- Radial bearing for the upright shaft of a wafer chuck. The shaft must float on air and run true to well under a micron.
- Datum: the shaft's lower end face, z up.
- Shaft: hardened stainless, 139.98 mm diameter, 140 mm long, up to 300 rpm.
- Housing: stainless, bore 164 mm, with a shoulder of 160 mm bore ending at z = 25. The bore is open upward to z = 128.
- Air at 0.6 MPa arrives in a groove round the housing's bore from z = 38 to 102. It must reach the shaft evenly and not escape past the ends.
- Radial load: up to 1 kN, from belt pull at peak torque plus grinding. Other faces take thrust and tilting.
- The air may fail while the shaft turns; it must not seize.
- Room at 20 to 25 °C.
- Quantity: 40 a year.

Porous graphite passes air through its whole wall, so the film is fed everywhere without drilled jets. If the air fails, graphite rubs on hard steel without seizing.

- **Length, 90 mm.** It stands on the shoulder from z = 25 to 115 and overlaps the air groove by 13 mm at each end, which seals the joint with the housing, but not the porous end faces. The projected area is 140 × 90 = 12,600 mm², so 1 kN asks for 0.08 MPa of pressure difference out of 0.6 MPa.
- **Bore, 140 mm.** This leaves a film of 10 µm on each side of the shaft.
- **Outside, 164.06 mm.** The 0.06 mm of interference holds the bush and seals it. A housing warmed by 130 K opens by about 0.2 mm, so the brittle bush drops in without force.

It is a plain ring, turned dry so that no coolant fills the pores. The bore is lapped to the shaft once the bush is in its housing, which removes any distortion from shrinking.

Both end faces are sealed with a coat of epoxy resin. Bare, they would leak: from the groove, air has 13 mm of graphite to cross to an end face, hardly more than the 12 mm to the shaft. The resin is brushed on once the bush is in its housing, so that the warm housing can't harm it, and before the bore is lapped, which takes off any that runs over the edge.

The part in CadQuery (millimetres):

```python
"""Table air bush. z = 0 is its lower end, 25 mm above the shaft's lower end face."""

import cadquery as cq

SHRINK = 0.06
JOURNAL_D = 140
TABLE_BUSH_D = 164
TABLE_BUSH_L = 90

outer = TABLE_BUSH_D + SHRINK
inner = JOURNAL_D
height = TABLE_BUSH_L  # both end faces are sealed with epoxy resin, in the housing

result = cq.Workplane("XY").circle(outer / 2).circle(inner / 2).extrude(height)
```
